- The cylinder in which a chair's lifting ram travels 141 mm, standing inside an oil tank.
- Datum: floor of the lower socket, in the iron base. That socket is 34 mm in bore and 39 mm deep, with an O-ring 33.5 × 2.5 centred at 11 mm.
- Upper socket, in the head: 34 mm in bore, from 121 mm up to a shoulder at 157.5 mm. Base and head are clamped together with the tank between them, and the tank must carry all of that force.
- Ram: 30 mm cup seal, its back at 13 mm when lowered and 154 mm when raised. A 29.7 mm steel collar above it must reach the head's shoulder.
- The space over the cup must breathe into the tank, below the head.
- Pressure under the cup: 2.8 MPa, 4.2 at proof.
- One per chair, 4,000 a year.

The tube must seal, guide and vent without being clamped. It is 157 mm long in a room of 157.5, so the tank takes the bolts' force.

It is turned from S355 tube and honed to 30 mm right through, which needs an open bore. Only the ends are turned, to 33.95 mm over 42 mm; the middle stays at 35 mm. Lead-ins 0.7 mm wide and 2 mm long carry the tube past its O-ring and the cup into the top. The cup stops at 154 mm, 1 mm short of the upper lead-in.

Oil under the tube's foot can lift it against the head's shoulder, so the end gap can't serve as the vent. A 4 mm notch in the top edge does, with a groove 1 mm deep that runs 44 mm down the outside and comes out 8 mm below the head. The wall there is 0.98 mm: 4.2 × 15 / 0.98 = 64 MPa, low for this steel.

The model, in OpenSCAD:

```openscad
// Pressure tube.

$fn = 96;

RUN = 0.05;
EDGE = 0.5;  // broken edge
END_PLAY = 0.5;  // the pressure tube is so much shorter than its room, which leaves the clamping to the tank
RAM_FLOOR = 51;
TUBE_FLOOR = 59;
LEAD_IN = [0.7, 2];
STROKE = 141;
BORE = 30;
FOOT_L = 16;
COLLAR_T = 3.5;
GUIDE_WEB = 5;
RAM_LOW = RAM_FLOOR + GUIDE_WEB;
RAM_STOP = RAM_LOW + FOOT_L + COLLAR_T + STROKE;
TUBE_D = 35;
SOCKET_D = 34;
TUBE_END = 42;
TUBE_L = RAM_STOP - TUBE_FLOOR - END_PLAY;
DRAIN_W = 4;  // a notch and a groove vent the room over the cup
DRAIN_DEPTH = 1;

r = BORE / 2;
end = (SOCKET_D - RUN) / 2;
wide = LEAD_IN[0];
long = LEAD_IN[1];

module tube() {
    rotate_extrude()
        polygon([
            [r, 0], [end - wide, 0], [end, long], [end, TUBE_END],
            [TUBE_D / 2, TUBE_END + EDGE], [TUBE_D / 2, TUBE_L - TUBE_END - EDGE],
            [end, TUBE_L - TUBE_END], [end, TUBE_L - long], [end - wide, TUBE_L],
            [r + wide, TUBE_L], [r, TUBE_L - long],
        ]);
}

module groove() {
    translate([end - DRAIN_DEPTH, 0, TUBE_L])
        rotate([0, 90, 0])
            linear_extrude(TUBE_D)
                hull()
                    for (x = [-TUBE_END, TUBE_END])
                        translate([x, 0]) circle(d = DRAIN_W);
}

module notch() {
    translate([0, 0, TUBE_L])
        rotate([0, 90, 0])
            cylinder(d = DRAIN_W, h = TUBE_D / 2);
}

difference() {
    tube();
    groove();
    notch();
}
```
